Two of these hold the pivot of a height latch under a platform, one on each side of it. 300 a year.

Datum: the pivot axis.
- Pivot: a shoulder screw, 12 mm in diameter.
- The latch is 8 mm plate and swings about 6°. The lugs' inner faces stand 5 mm each side of its middle.
- The supporting beam is 40 mm square tube with 4 mm corner radii. Its flat face stands upright, 31 mm from the axis, with its mid-height level with it.
- The platform's plate lies 20 mm above the axis.
- Load: the latch pushes toward the beam with 6.3 kN, shared by the two lugs.
- Damp air, coated together with the frame.

The load pushes each lug straight against the beam, so it needs no long lever or rib: a flat 8 mm plate of S355, laser-cut, does it.

Its height is 32 mm, the flat part of the beam's face between the corner radii, so the whole root bears and can be welded. The other end is a half circle of 16 mm radius round the pivot, which leaves 4 mm to the plate above.

Half of 6.3 kN on a 12 mm pin in 8 mm plate is a bearing pressure of 33 MPa, and across the root it is 12 MPa. Both are low.

The 12.4 mm hole is left as cut. Its 0.4 mm of play lets the screw pass through both lugs after welding without reaming.

The model, in build123d:

```python
"""Latch lug."""

from build123d import *

THICK = 8
TUBE_R = 4  # corner of square tube
TRACK_H = 40
LATCH_X = -1215
LATCH_PIN = 12
CUT_PLAY = 0.4
FRONT_BEAM_W = 40
FRONT_BEAM_X = -1266

root, r = FRONT_BEAM_X + FRONT_BEAM_W / 2 - LATCH_X, TRACK_H / 2 - TUBE_R
with BuildPart() as lug:
    with BuildSketch(Plane.XZ):
        Circle(r)
        Rectangle(-root, 2 * r, align=(Align.MAX, Align.CENTER))
        Circle((LATCH_PIN + CUT_PLAY) / 2, mode=Mode.SUBTRACT)
    extrude(amount=THICK / 2, both=True)

result = lug.part
```
